- Closes a folding quadcopter's top around its arm hinges, and carries cap, covers and rangefinder.
- Datum: body axis; height zero at the shell's top, radius 43.2 mm.
- Hub inside: four forks at 45° to the front, 20 mm wide, flat ends 40.4 mm out, tops at 10.8. Hinge pins stand up to 1.5 mm out of their sides. Each end has two M1.6 threads, 7.8 mm off its middle, at height 2.8.
- Arms: 10.6 mm wide, tops at 11.8, folding down through the wall. Three 1.8 mm motor leads follow each in, past the opening's upper edge, and loop up to height 26.8 under the cap's screws.
- Covers, front and rear: inner radius 40.85 mm; their tongues run down front and rear, 26 mm wide at height 0 and 27 mm at 11; their 2 mm lugs, 9.2° wide, lie under the cap at the forks' angles.
- Cap: underside at 35.5; four M2 screws on radius 35.5 mm, at the forks' angles.
- Rangefinder: seat 35.5 mm ahead of the axis, height 22.7; barrels of 7.2 and 8 mm at -4.5 and +4.9 mm; M1.6 threads at ±12.5 mm.
- 120 a year.

This piece carries little load but meets many neighbours, in a shape with undercuts inside and out. Sintered PA12 makes it in one piece without a mould.

The base is a ring with a 1.6 mm wall and an outer radius of 40.7 mm, which leaves the covers 0.15 mm. At both sides it is raised to 43.2 mm, flush with the shell; front and rear stay low as beds for the covers.

Behind each fork's end the inside is cut 24.4 mm wide, which clears the pin's ends. About 1.5 mm of wall remains under the screw heads there. Their holes are 2 mm for M1.6, so that a sintered part finds the hub's drilled threads. The arm slots are 11.2 mm wide, and the inner edge over each is bevelled where the leads rub.

Four 7 mm bosses take heat-set inserts for the cap. They end 2 mm below the rim, with notches for the covers' lugs. A flat pad inside the front seats the rangefinder.

CAD program (build123d, mm):

```python
"""Hinge collar. Heights count from the floor under the aircraft: the brief's zero, the shell's top, is at z = 277. The front looks along -Y."""

import math
from build123d import *

SEAM_Z = 277  # hinge collar and hub
SHOULDER_Z = 292.2
COLLAR_TOP = 312.5
COLLAR_R = 43.2
NECK_R = 40.7
INSERT_D = {2: 3, 2.5: 3.5}  # holes for heat-set inserts
DIAGONALS = (45, 135, 225, 315)
SLOT_HALF = 5.6
RANGE_Z = 299.7
RANGE_EYES = ((-4.5, 8.2), (4.9, 9))  # x, diameter of the front cover's holes; the collar's are 0.6 smaller
RANGE_SEAT, RANGE_SCREW_X = 35.5, 12.5
CAP_SCREW_R, LUG_Z, CAP_BOSS_Z = 35.5, 310.5, 304
HUB_TOP = 287.8
HUB_REACH = 40.4
FORK_OUT = 10
COLLAR_SCREW_Y, COLLAR_SCREW_Z, COLLAR_SEAT = 7.8, 279.8, 41.9
COLLAR_HOLE = 2  # ISO 273 coarse for M1.6: it takes up the sintered collar's scatter against the drilled hub
ARM_TOP = 288.8
LEAD_WAY_HALF = 2.8
UP = (Align.CENTER, Align.CENTER, Align.MIN)
CUT, KEEP = Mode.SUBTRACT, Mode.INTERSECT


def polar(r, angle):
    return r * math.cos(math.radians(angle)), r * math.sin(math.radians(angle))


def ring_of(r, angles):
    return [polar(r, a) for a in angles]


def rod(d, z0, z1, at=((0, 0),), mode=Mode.ADD):
    with Locations(*[(x, y, z0) for x, y in at]):
        Cylinder(d / 2, z1 - z0, align=UP, mode=mode)


def block(xs, ys, zs, mode=Mode.ADD, turns=(0,)):
    with Locations(*[Rot(0, 0, a) * Pos(min(xs), min(ys), min(zs)) for a in turns]):
        Box(*(abs(b - a) for a, b in (xs, ys, zs)), align=Align.MIN, mode=mode)


def bore(d, start, way, length, mode=CUT, turns=(0,)):
    with Locations(*[Rot(0, 0, a) * facing(start, way) for a in turns]):
        Cylinder(d / 2, length, align=UP, mode=mode)


def facing(point, way):
    return Plane(point, z_dir=way).location


def both(half):
    return -half, half


def around(shape, angles):
    return [Rot(0, 0, a) * shape for a in angles]


def outline(points, plane=Plane.XY):
    """A polygon; a third number in a point rounds that corner."""
    with BuildSketch(plane) as sketch:
        with BuildLine():
            Polyline(*[p[:2] for p in points], close=True)
        make_face()
        for x, y, *r in points:
            if r and r[0]:
                fillet(sketch.vertices().sort_by_distance((x, y, 0))[0], r[0])
    return sketch.sketch


def sector(r0, r1, a0, a1):
    with BuildSketch() as sketch:
        with BuildLine():
            CenterArc((0, 0), r1, a0, a1 - a0)
            CenterArc((0, 0), r0, a0, a1 - a0)
            Line(polar(r0, a0), polar(r1, a0))
            Line(polar(r0, a1), polar(r1, a1))
        make_face()
    return sketch.sketch


def prism(sketch, start, end, way=(0, 0, 1)):
    with BuildPart() as solid:
        extrude(Pos(Vector(way) * start) * sketch, amount=end - start, dir=way)
    return solid.part


def spun(points):
    """A body of revolution about z from its (r, z) outline."""
    with BuildPart() as solid:
        revolve(outline(points, Plane.XZ), Axis.Z)
    return solid.part


with BuildPart() as cheek:  # the raised sides, between the front and rear grooves
    add(spun([(NECK_R - 1, SEAM_Z), (COLLAR_R, SEAM_Z), (COLLAR_R, SHOULDER_Z - 0.6, 1.5), (NECK_R - 1, SHOULDER_Z + 0.6)]))
    add(prism(outline([(14.45, SEAM_Z - 1), (50, SEAM_Z - 1), (50, SHOULDER_Z + 3), (15.2, SHOULDER_Z - 1, 4)], Plane.XZ), -50, 50, (0, 1, 0)), mode=KEEP)
with BuildPart() as collar:
    add(spun([(NECK_R - 1.6, SEAM_Z), (NECK_R, SEAM_Z), (NECK_R, COLLAR_TOP), (NECK_R - 1.6, COLLAR_TOP)]))
    add(around(cheek.part, (0, 180)))
    # inside: bosses for the cap, and pad for the rangefinder
    rod(7, CAP_BOSS_Z, LUG_Z, ring_of(CAP_SCREW_R, DIAGONALS))
    block((CAP_SCREW_R, 39.6), both(3.4), (CAP_BOSS_Z, LUG_Z), turns=DIAGONALS)
    with BuildSketch(Plane.XY.offset(RANGE_Z - 6)):
        Circle(NECK_R - 1)
        with Locations((0, -RANGE_SEAT - 5)):
            Rectangle(32, 10, mode=KEEP)
    extrude(amount=12)
    block((30, HUB_REACH), both(FORK_OUT + 2.2), (SEAM_Z, HUB_TOP + 0.3), CUT, turns=DIAGONALS)
    block((30, 50), both(SLOT_HALF), (SEAM_Z, ARM_TOP + 0.3), CUT, turns=DIAGONALS)
    ease = outline([(NECK_R - 0.7, ARM_TOP), (NECK_R - 2.2, ARM_TOP + 2.5), (NECK_R - 2.2, ARM_TOP)], Plane.XZ)
    add(around(prism(ease, *both(LEAD_WAY_HALF + 0.5), (0, 1, 0)), DIAGONALS), mode=CUT)  # eases the edge that the motor leads pass
    for y in both(COLLAR_SCREW_Y):
        bore(COLLAR_HOLE, (39, y, COLLAR_SCREW_Z), (1, 0, 0), 5, turns=DIAGONALS)
        bore(3.5, (COLLAR_SEAT, y, COLLAR_SCREW_Z), (1, 0, 0), 3, turns=DIAGONALS)
    rod(INSERT_D[2], LUG_Z - 5.5, LUG_Z, ring_of(CAP_SCREW_R, DIAGONALS), CUT)
    add(prism(Compound([sector(38, 42, a - 7.5, a + 7.5) for a in DIAGONALS]), LUG_Z, COLLAR_TOP), mode=CUT)  # notches for the covers' lugs
    for x, d in RANGE_EYES:
        bore(d - 0.6, (x, -30, RANGE_Z), (0, -1, 0), 15)
    for x in both(RANGE_SCREW_X):
        bore(1.8, (x, -30, RANGE_Z), (0, -1, 0), 15)
        bore(3.5, (x, -RANGE_SEAT - 1.2, RANGE_Z), (0, -1, 0), 6)

result = collar.part
```
